Two taper roller bearings carry a gearbox output shaft, and a nut clamps their inner rings together. This part stands between those rings and decides how hard the rollers are preloaded.

Requirements:
- The shaft journal is 25.02 mm across.
- The inner rings' facing ends are 9 mm apart at the right preload, and 31 mm across. The exact distance varies with each set of bearings.
- Outside the rings' ends, the cages stand back only 0.5 mm from the faces. A fixed rib, 42 mm across inside, surrounds the gap.
- The nut clamps with about 10 kN.
- It turns with the shaft, in grease.
- 2,000 are needed a year.

Length is the only precise size here, since it sets the preload. A plain ring of C45 tube is turned, then both faces are ground parallel and to the length measured for its bearings, nominally 9 mm.

The bore is 25.2 mm, which clears the journal by 0.09 mm a side, so the ring slides on and rests only on its faces. The outside is 31 mm, the same as the bearing rings' ends, so it can't touch the cages, and it stays 5.5 mm a side clear of the fixed rib.

Chamfers of 0.3 and 0.4 mm keep burrs off the faces. They leave a flat ring from 26.0 to 30.4 mm, or 195 mm². At 10 kN that is 51 MPa, so the steel needs no hardening.

The part in FreeCAD (millimetres):

```python
"""Bearing spacer. Ground to measure between the cones: it sets their preload."""

import FreeCAD as App
import Part
from FreeCAD import Vector

rib_z = (6, 15)
spacer_d, spacer_bore, spacer_len = 31, 25.2, rib_z[1] - rib_z[0]
spacer_outside = [(spacer_d, 0, 0.3), (spacer_d, spacer_len, 0.3)]
spacer_inside = [(spacer_bore, 0, 0.4), (spacer_bore, spacer_len, 0.4)]


def outlines(outside, inside=None):
    """The outer and the inner line of a turned piece as (diameter, z), with their chamfers cut."""
    inside = inside or [(0, outside[0][1]), (0, outside[-1][1])]
    ring = [*outside, *inside[::-1]]
    cut = []
    for k, (d, z, *size) in enumerate(ring):
        ends = [(d, z)]
        if size:
            ways = [Vector((other[0] - d) / 2, 0, other[1] - z).normalize() * size[0] for other in (ring[k - 1], ring[(k + 1) % len(ring)])]
            ends = [(d + 2 * way.x, z + way.z) for way in ways]
        cut.append(ends)
    return [p for ends in cut[:len(outside)] for p in ends], [p for ends in cut[len(outside):] for p in ends][::-1]


def half_section(outside, inside=None):
    outer, inner = outlines(outside, inside)
    points = [Vector(d / 2, 0, z) for d, z in [*outer, *inner[::-1]]]
    return Part.Face(Part.makePolygon(points + points[:1]))


spacer = half_section(spacer_outside, spacer_inside).revolve(Vector(0, 0, 0), Vector(0, 0, 1), 360)

result = spacer
Part.show(result)
```
